- A hollow mitre gear in a robot's wrist. It turns a drive through 90° into a reducer, while a second, independent shaft runs through its middle.
- Datum: the apex of the mitre pair; z along this gear's axis.
- Mating gear: module 3, 30 teeth, ratio 1:1.
- A smaller mitre pair shares the apex and is 52 mm across at z = 34.
- Reducer's input: end face at z = 67; internal spline for 60 mm (module 1, 58 teeth, 25°) from z = 69 to 119. It also supports this gear.
- Inner shaft: two taper roller bearings 25 × 47 × 15, outer rings backed at z = 52 and 120, with a spacer 32 mm across between them.
- The mesh must be adjustable along z by shims of about 1 mm.
- 56 N m, 140 at peak, to 1,300 rpm, in grease. 400 a year.

Gear, spline and bearing housing share one axis, so I make them one piece: turned, its mitre teeth milled gap by gap, splined, case-hardened, and ground at the fits. The teeth are cut 0.12 mm thin, to allow for movement in hardening without grinding their flanks.

The teeth start at z = 35, just beyond the smaller pair, and a 55 mm recess clears its back. At peak the tooth force is 140 / 0.041 = 3.4 kN, on teeth only some 14 mm long; hence case-hardened 16MnCr5.

A 70 mm shoulder at z = 66 leaves 1 mm for the shim. Behind it a 16 mm neck lets the hob run out. The spline follows from z = 83 to the end at 132.5, with 36 mm of it in the reducer.

Inside, a 40 mm bore between two 47 mm seats forms the shoulders for the outer rings and clears the spacer by 4 mm.

The part in build123d (millimetres):

```python
"""Bend sleeve."""

import math
from collections import namedtuple
from build123d import *

Z = Vector(0, 0, 1)
SIDES = (-1, 1)  # left (near), right (far)
UP = (Align.CENTER, Align.CENTER, Align.MIN)


def polar(radius, angle):
    return radius * math.cos(math.radians(angle)), radius * math.sin(math.radians(angle))


def circle_of(count, pitch_d, start=0):
    return [polar(pitch_d / 2, start + 360 * k / count) for k in range(count)]


def stepped(start, steps, edge=0.5, bore=False):
    """The (diameter, z) outline of steps (diameter, up to z), with a lead-in on every outer corner."""
    way, points = -1 if bore else 1, []
    for k, (d, end) in enumerate(steps):
        before, after = (not 0 <= n < len(steps) or way * (d - steps[n][0]) > 3 * edge for n in (k - 1, k + 1))
        points += [(d - way * 2 * edge, start), (d, start + edge)] if before else [(d, start)]
        points += [(d, end - edge), (d - way * 2 * edge, end)] if after else [(d, end)]
        start = end
    return points


Seat = namedtuple("Seat", "name at d depth inner cored", defaults=(0, 0, True))  # a round face, or an H7 bore with a floor down to inner
Pad = namedtuple("Pad", "name at width height")
Gland = namedtuple("Gland", "name at bore cord")  # an O-ring's groove in a face
Groove = namedtuple("Groove", "d root start end")  # round a shaft, or in a bore if its root is the larger
Turned = namedtuple("Turned", "outside bore", defaults=((),))
Key = namedtuple("Key", "width height length depth")
Spline = namedtuple("Spline", "module count neck")  # neck: the length that the hob needs to run out
Ring = namedtuple("Ring", "bore outside width")
STOCK = 3
LEAD_IN = 0.8
BACKLASH = 0.06
QUENCH_BACKLASH = 0.12  # pinions and mitre gears move as they are hardened, and each tooth gets this much room in place of ground flanks
RING_FIT = 0.012
Teeth = namedtuple("Teeth", "module count start end pressure thinned", defaults=(20, BACKLASH))
PITCH = {3: 0.5, 4: 0.7, 6: 1, 8: 1.25, 10: 1.5, 12: 1.75, 16: 2, 20: 2.5, 24: 3}  # ISO 261
CLEARANCE = {3: 3.4, 4: 4.5, 6: 6.6, 8: 9, 10: 11, 12: 13.5, 16: 17.5, 20: 22, 24: 25}  # ISO 273
COUNTERBORE = {6: 11, 8: 15, 10: 18, 12: 20, 16: 26, 20: 33}  # DIN 974
KEY_ROOM = 0.3
SPLINE_60 = Spline(1, 58, 11)
SQUEEZED = {2: 1.5, 2.5: 2, 3: 2.5, 4: 3}  # an O-ring's cord, and the room that it gets


def tips(teeth):
    return round(teeth.module * (teeth.count + 2), 2)


def splined(spline, end, length, play=0):
    """The teeth that run so far from a shaft's end, and the neck behind them. Without play they are pressed into their hub."""
    inner = end + length
    return [Teeth(spline.module, spline.count, *sorted((end, inner)), 25, play),
            Groove(tips(spline), round(tips(spline) - 4.6 * spline.module, 1), *sorted((inner, inner + math.copysign(spline.neck, length))))]


Reducer = namedtuple("Reducer", "flange flange_t body length pilot screw spots sink carrier out_screw out_spots dowel through input spline stub cord rings port ratio kg name seat", defaults=(0,))  # rings: bores of the carrier's O-rings; port: the angle of a grease port in the case; seat: how far the spur gears stand out beyond the flange
BEND = Reducer(296, 76, 295, 98, 262, 8, circle_of(24, 279)[1:], 0, 180, 16, [polar(68, side * (45 + 28 * k) - 90) for side in SIDES for k in range(5)], (0, 68), False,
               76, SPLINE_60, -6, 2.5, (164,), None, 77, 42, "hollow cycloidal reducer 77:1, 3.4 kN m")
Taper = namedtuple("Taper", "bore outside width cone cup corner roller rollers angle lean apex reach grams")  # from the data sheets
CROSS_BEARING = Taper(25, 47, 15, 15, 11.5, 1, 5.2, 19, 15.996, 13.995, -65.17, 74.429, (37, 75))  # 32005
MITRE_SHIM, STEM_SHIM, PIN_SHIM, CAP_SHIM, QUILL_SHIM, SLEEVE_SHIM, ELBOW_SHIM = (Ring(*sizes, 1) for sizes in ((25, 35), (30, 42), (40, 50), (42, 52), (50, 62), (60, 75), (110, 140)))  # DIN 988, picked to fit
BEND_FACE_Y = -61
DROP_SEAT_Z = -55
INPUT_TEETH, IDLER_TEETH, DROP_TEETH = Teeth(2.5, 24, -183, -166, thinned=QUENCH_BACKLASH), Teeth(2.5, 55, -183, -165), Teeth(2.5, 18, -183, -165, thinned=QUENCH_BACKLASH)
IDLER_Y = -2.5 * (INPUT_TEETH.count + IDLER_TEETH.count) / 2
DROP_Y = IDLER_Y - 2.5 * (IDLER_TEETH.count + DROP_TEETH.count) / 2
LONG_NECK = 16
Gear = namedtuple("Gear", "teeth start steps bores hub cuts", defaults=((), None, ()))  # steps: (diameter, up to z), None for the teeth; hub: the key or spline in its bore
Mitre = namedtuple("Mitre", "module count front")
BEND_MITRE = Mitre(3, 30, 35)
STEM_SEAT = 37
SLEEVE_SEAT = -BEND_FACE_Y - BEND.stub
CROSS_CUPS = (STEM_SEAT + CROSS_BEARING.width, DROP_SEAT_Z - DROP_Y - CROSS_BEARING.width)
SLEEVE_END = CROSS_CUPS[1] + CROSS_BEARING.cup + 1
BEND_SLEEVE = Gear(BEND_MITRE, BEND_MITRE.front, [(70, SLEEVE_SEAT - SLEEVE_SHIM.width), (tips(SPLINE_60), SLEEVE_END)],
                   [(55, STEM_SEAT + 1), (CROSS_BEARING.outside - RING_FIT, CROSS_CUPS[0]), (40, CROSS_CUPS[1]), (CROSS_BEARING.outside - RING_FIT, SLEEVE_END)],
                   cuts=splined(SPLINE_60._replace(neck=LONG_NECK), SLEEVE_END, SLEEVE_SEAT + LONG_NECK - SLEEVE_END))


def outline(points, at=Plane.XY):
    """The sketch through points (x, y), rounded where a point has a radius as its third number, bevelled where that is negative."""
    with BuildSketch(at) as sketch:
        with BuildLine():
            Polyline(*[p[:2] for p in points], close=True)
        make_face()
        for x, y, radius in (p for p in points if len(p) > 2):
            (fillet if radius > 0 else chamfer)(sketch.vertices().sort_by_distance((x, y, 0))[0], abs(radius))
    return sketch.sketch


def spin(points, at=Plane.XY, mode=Mode.ADD):
    """Revolves the section (radius, z) about the plane's normal."""
    revolve(outline(points, Plane(at.origin, at.x_dir, -at.y_dir)), Axis(at.origin, at.z_dir), mode=mode)


def drum(d, start, end, at=Plane.XY, spots=((0, 0),), mode=Mode.ADD):
    with Locations(*[at.location * Pos(x, y, min(start, end)) for x, y in spots]):
        Cylinder(d / 2, abs(end - start), align=UP, mode=mode)


def hollow(d, start, end, at=Plane.XY, spots=((0, 0),)):
    drum(d, start, end, at, spots, Mode.SUBTRACT)


def block(width, height, start, end, radius=0, at=Plane.XY, spots=((0, 0),), taper=0, mode=Mode.ADD):
    with BuildPart() as prism:
        with BuildSketch():
            RectangleRounded(width, height, radius) if radius else Rectangle(width, height)
        extrude(amount=end - start, taper=taper)
    with Locations(*[at.location * Pos(x, y, start) for x, y in spots]):
        add(prism.part, mode=mode)


def machine(cuts):
    """Faces, bores, grooves, splines and holes."""
    over = 2 * STOCK
    for cut in cuts:
        if isinstance(cut, Pad):
            block(cut.width, cut.height, 0, over, 10, cut.at, mode=Mode.SUBTRACT)
        elif isinstance(cut, Seat) and cut.depth:
            r = cut.d / 2
            spin([(0, -cut.depth), (r, -cut.depth), (r, -LEAD_IN), (r + LEAD_IN + 0.2, 0.2), (0, 0.2)], cut.at, Mode.SUBTRACT)
        elif isinstance(cut, Seat):
            hollow(cut.d, 0, over, cut.at)
        elif isinstance(cut, Gland):
            (r0, r1), deep = gland_radii(cut), SQUEEZED[cut.cord]
            spin([(r0, -deep), (r1, -deep), (r1, 1), (r0, 1)], cut.at, Mode.SUBTRACT)
        elif isinstance(cut, Groove):
            mouth = cut.d / 2 + math.copysign(1, cut.d - cut.root)
            spin([(cut.root / 2, cut.start), (mouth, cut.start), (mouth, cut.end), (cut.root / 2, cut.end)], mode=Mode.SUBTRACT)
        elif isinstance(cut, Teeth):
            with BuildSketch(Plane.XY.offset(cut.start)) as gaps:
                Circle(tips(cut) / 2 + 1)
                Polygon(*spline_outline(cut, -1.25, cut.thinned), align=None, mode=Mode.SUBTRACT)
            extrude(gaps.sketch, cut.end - cut.start, dir=Z, mode=Mode.SUBTRACT)
        else:
            r = (CLEARANCE[cut.size] if cut.kind == "clear" else cut.size) / 2
            mouth = [(r, -cut.sink), (COUNTERBORE[cut.size] / 2, -cut.sink), (COUNTERBORE[cut.size] / 2, 1)] if cut.sink else [(r, 1)]
            pilot, deep = pilot_hole(cut)
            with BuildPart() as hole:
                spin([(0, -deep), (pilot / 2, -deep), *([(pilot / 2, -cut.depth), (r, -cut.depth)] if pilot < 2 * r else []), *mouth, (0, 1)])
            with Locations(*[cut.at.location * Pos(x, y) for x, y in cut.spots]):
                add(hole.part, mode=Mode.SUBTRACT)


def gland_radii(gland):
    return gland.bore / 2, gland.bore / 2 + gland.cord + 1


def pitch_of(holes):
    return holes.fine or PITCH[holes.size]


def pilot_hole(holes):
    """Diameter and depth of the drilled hole."""
    if holes.kind == "tap":
        return holes.size - pitch_of(holes), holes.depth + 2.5 * pitch_of(holes)
    if holes.kind == "ream":
        return holes.size - 0.3, holes.depth + 1.5
    return CLEARANCE[holes.size] if holes.kind == "clear" else holes.size, holes.depth + 1


def turned(profile, cuts=()):
    outside, bore = ([(d / 2, z) for d, z in points] for points in profile)
    with BuildPart() as piece:
        spin([(0, outside[0][1]), *outside, (0, outside[-1][1])])
        if bore:
            spin([(0, bore[0][1]), *bore, (0, bore[-1][1])], mode=Mode.SUBTRACT)
        machine(cuts)
    return piece.part


def half_gap(module, count, radius, pressure=20, thinned=BACKLASH):
    """Half the angle, in radians, of the gap between two involute teeth."""
    pitch, pressure = module * count / 2, math.radians(pressure)
    roll = math.acos(min(1, pitch * math.cos(pressure) / radius))
    return (math.pi * module / 2 + thinned) / (2 * pitch) - (math.tan(pressure) - pressure) + (math.tan(roll) - roll)


def spline_outline(spline, foot=-0.6, thinned=0):
    """The corners of a spline with a tooth on +x, from so many modules under its pitch circle; as it stands, those of the hub's broach."""
    m, count = spline.module, spline.count
    radii = [m * (count / 2 + height) for height in (foot, 0, 1.1)]
    return [polar(r, 360 * (k + 0.5) / count + side * math.degrees(half_gap(m, count, r, 25, thinned))) for k in range(count) for side in SIDES for r in radii[::side]]


def keyway_reach(bore, key):
    return bore / 2 + key.height - key.depth + KEY_ROOM


def broach(bore, hub, start, end):
    if isinstance(hub, Key):
        reach = keyway_reach(bore, hub)
        block(reach, hub.width, start, end, spots=[(reach / 2, 0)], mode=Mode.SUBTRACT)
    else:
        extrude(outline(spline_outline(hub), Plane.XY.offset(start)), end - start, dir=Z, mode=Mode.SUBTRACT)


def broached(blank, hub, cuts=()):
    with BuildPart() as piece:
        add(turned(blank, cuts))
        if hub:
            broach(min(blank.bore)[0], hub, blank.bore[0][1], blank.bore[-1][1])
    return piece.part


def mitre_point(mitre, height, across=0):
    """A point on the back cone, at that height over the pitch circle."""
    pitch = mitre.module * mitre.count / 2
    return Vector(pitch + height * math.sqrt(0.5), across, pitch - height * math.sqrt(0.5))


def mitre_flank(mitre, height, side):
    """A point of the tooth gap that lies on +x, from the spur gear that the back cone unrolls to."""
    count = mitre.count * math.sqrt(2)
    pitch = mitre.module * count / 2
    angle = half_gap(mitre.module, count, pitch + height, thinned=QUENCH_BACKLASH)
    return mitre_point(mitre, (pitch + height) * math.cos(angle) - pitch, side * (pitch + height) * math.sin(angle))


def mitre_blank(gear):
    mitre = gear.teeth
    tip, heel = mitre_point(mitre, mitre.module), mitre_point(mitre, -2 * mitre.module)
    face = [(2 * tip.X * z / tip.Z, z) for z in (mitre.front, tip.Z - 0.3)]
    return Turned([*face, (face[1][0], tip.Z + 0.4), (2 * heel.X, heel.Z), (gear.steps[0][0], heel.Z), *stepped(heel.Z, gear.steps)[2:]], stepped(mitre.front, gear.bores, bore=True))


gear = BEND_SLEEVE

mitre = gear.teeth
flanks = [[mitre_flank(mitre, h * mitre.module, side) for h in (-1.25, 0, 1.2)] for side in SIDES]
ends = [Wire([*(Edge.make_three_point_arc(*(p * size for p in flank)) for flank in flanks), *(Edge.make_line(flanks[0][k] * size, flanks[1][k] * size) for k in (0, 2))]) for size in (0.6, 1.1)]
with BuildPart() as wheel:
    add(broached(mitre_blank(gear), gear.hub, gear.cuts))
    with PolarLocations(0, mitre.count, 180 / mitre.count):
        add(Solid.make_loft(ends, True), mode=Mode.SUBTRACT)

result = wheel.part
```
